A stainless valve box on a wash-down robot has a lid that must be pulled down evenly onto a foam gasket. The lid has four lugs, each with a clearance hole for an M5 x 10 screw. Design the part on the box that each screw pulls against: four a box, 1,200 a year.

Datum: the outer face of the box wall, which is 1.5 mm sheet. The lid's skirt reaches 1.8 mm out from it, with 0.3 mm of play inside, and its edge comes down level with the underside of the lid's lugs. The screw's axis is 8.3 mm out. The lid's lug is 4 mm thick and comes to rest flat on your part, which sets the gasket's squeeze.

The gasket pushes back with about 120 N a screw. The wall must not be pierced, and no loose nut may fall into food. Fitters handle the lid with bare hands.

A small tab of 304, welded to the outside of the wall, leaves the box unpierced. It is tapped M5, so there is no nut to lose.

It is 4 thick, which gives five turns of thread. The screw has 6 left below the lid's lug, so it fills the thread and shows 2 beneath. The gasket's 120 N at 8.3 from the wall bends the tab by only 120 x 8.3 / (18 x 4² / 6) = 21 MPa.

The tab is 18 wide, for a fair length of weld, and runs 6.5 past the screw, 14.8 in all. Its outer corners are rounded to 5 for bare hands. Those radii don't take off the sharp edges that the laser leaves, so the edges are broken by 0.3 before the tab is welded on. Only those against the wall stay square, so that the tab sits close for its weld. Its flat top is the stop for the lid. The weld therefore runs along the underside and the two ends, and stays below the top: a bead there would hold up the lid's skirt and rob the gasket of its squeeze.

It is cut by laser and tapped in a jig. There is no bend, so all four are alike.

The model, in build123d:

```python
"""Box ear. The origin is on the screw's axis, at the tab's underside; the outer face of the box wall is at y = -8.3, and the lid's lug rests on z = 4."""

import math
from collections import namedtuple
from functools import cache
from build123d import *

PITCH = {3: 0.5, 4: 0.7, 5: 0.8, 6: 1, 8: 1.25, 10: 1.5, 12: 1.75, 16: 2, 20: 2.5}
LEAD_IN = 0.5  # chamfer on seats, spigots and shaft ends
SLOT_PLAY = 1  # a dowel's slot is this much longer than it is wide
DRILL_POINT = 140
CENTRE = [(0, 0)]


def spread(at, spots, z=0):
    return [at * Pos(x, y, z) for x, y in spots]


Cut = namedtuple("Cut", "kind at spots d depth raw", defaults=(0,))


def tap_drill(size, depth):
    """Diameter and full depth of the hole under a blind thread."""
    return size - PITCH[size], depth + 3 * PITCH[size]


def point_length(d):
    return d / 2 / math.tan(math.radians(DRILL_POINT / 2))


def revolved(points, radius=0):
    """A solid of revolution about z through (r, z) points, its corners rounded."""
    with BuildPart() as solid:
        with BuildSketch(Plane.XZ) as section:
            with BuildLine():
                Polyline(*points, close=True)
            make_face()
            if radius:
                fillet([v for v in section.vertices() if v.X > 0], radius)
        revolve(axis=Axis.Z)
    return solid.part


def curved_slot(width, radius, sweep):
    """sweep: from y to the centre of each round end."""
    with BuildSketch() as slot:
        SlotArc(Edge.make_circle(radius, start_angle=90 - sweep, end_angle=90 + sweep), width)
    return slot.face()


@cache
def cutter(kind, d, depth, raw):
    r = d / 2
    if kind == "tap":
        core, deep = tap_drill(d, depth)
        return revolved([(0, 0), (r, 0), (r, -depth), (core / 2, -depth), (core / 2, -deep), (0, -deep - point_length(core))])
    if kind in ("jig dowel", "blind"):
        return revolved([(0, 0), (r, 0), (r, -depth - 1), (0, -depth - 1 - 0.3 * d)])
    if kind in ("seat", "lead-in"):
        return revolved([(0, 0), (r + LEAD_IN, 0), (r, -LEAD_IN), (r, -depth), (0, -depth)])
    if kind == "spigot":
        return revolved([(r, 0), (raw / 2 + 1, 0), (raw / 2 + 1, depth), (r - LEAD_IN, depth), (r, depth - LEAD_IN)])
    if kind == "relief":
        return band(d, raw + 2, -depth, 0)
    if kind == "slot":
        with BuildSketch() as slot:
            SlotCenterToCenter(SLOT_PLAY, d)
        return Solid.extrude(slot.face(), (0, 0, -depth))
    if kind == "track":
        return Solid.extrude(curved_slot(d, *raw), (0, 0, -depth))
    if kind == "pad":
        return Solid.extrude(Face(raw.offset_2d(1)), (0, 0, depth))
    end = depth if kind == "face" else -depth
    return revolved([(0, 0), (r, 0), (r, end), (0, end)])


def holes(cuts):
    return [at * cutter(c.kind, c.d, c.depth, c.raw) for c in cuts for at in spread(c.at, c.spots)]


def band(inside, outside, z0, z1):
    return revolved([(inside / 2, z0), (outside / 2, z0), (outside / 2, z1), (inside / 2, z1)])


EDGE_BREAK = 0.3
BOX_T = 1.5
LID_PLAY = 0.3
EAR_W = 18
EAR_T = 4
EAR_OUT = 6.5
BOX_EAR_CUTS = [Cut("nut", Pos(0, 0, EAR_T), CENTRE, 5, EAR_T)]


def ear(reach, cuts):
    """reach: from the screw to the wall."""
    with BuildPart() as tab:
        with BuildSketch() as outline:
            with Locations((0, -reach)):
                Rectangle(EAR_W, reach + EAR_OUT, align=(Align.CENTER, Align.MIN))
            fillet(outline.vertices().group_by(Axis.Y)[-1], 5)
        extrude(amount=EAR_T)
        chamfer(tab.faces().filter_by(Plane.XY).edges().sort_by(Axis.Y)[2:], EDGE_BREAK)  # the edges against the wall stay square
        add(holes(cuts), mode=Mode.SUBTRACT)
    return tab.part


@cache
def make_box_ear():
    return ear(EAR_OUT + BOX_T + LID_PLAY, BOX_EAR_CUTS)


result = make_box_ear()
```
